Robot flanges to ISO 9409-1-50 have a 31.5 H7 recess, here taken as about 6 mm deep. Our slotted adapter has only a 20 mm bore through a 5 mm floor, so its screws don't centre it. Design the piece that does.

Take the joint face between adapter and flange as the datum. The recess lies above it and the 20 mm bore below. The piece must go in and come out by hand, because other flanges have other recesses. Once the adapter is bolted up, nothing should be able to fall out, whichever way the arm turns. Screw heads work below the adapter's floor, so nothing may stick out there.

The M6 screws clamp the joint and carry the load; this piece only locates. It is shut in and stays dry in normal use. 200 a year.

A stepped ring answers both bores, and the fit between its two diameters is what counts. It is turned from 6061 with both cut in one chucking, so they share an axis.

The collar is 31.48 mm, 0.02 under the recess, and 3 mm high. The shank is 19.94 mm, 0.06 under the adapter's bore, so it drops in by hand. At 4.5 mm long it stops 0.5 mm short of the floor's underside.

It needs no fastener. With the adapter bolted on, the collar can rise about 3 mm before it meets the bottom of the recess, and the shank is then still in its bore. A 14 mm hole lightens it. Both leading edges have 0.5 mm chamfers, since both fits are close.

The part in CadQuery (millimetres):

```python
"""Centring ring. Its collar enters the 31.5 H7 recess of the arm's flange, which shuts it in; it lifts out for other flanges"""

import cadquery as cq

LEAD_IN = 0.5
PILOT_D, PILOT_H = 31.5 - 0.02, 3
PILOT_SEAT, PILOT_SEAT_H, PILOT_BORE, PILOT_PLAY = 20, 4.5, 14, 0.06

r, shank, bore = PILOT_D / 2, (PILOT_SEAT - PILOT_PLAY) / 2, PILOT_BORE / 2
result = (
    cq.Workplane("XZ")
    .polyline([(bore, -PILOT_SEAT_H), (shank - LEAD_IN, -PILOT_SEAT_H), (shank, LEAD_IN - PILOT_SEAT_H), (shank, 0), (r, 0),
               (r, PILOT_H - LEAD_IN), (r - LEAD_IN, PILOT_H), (bore, PILOT_H)])
    .close()
    .revolve(360, (0, 0, 0), (0, 1, 0))
)
```
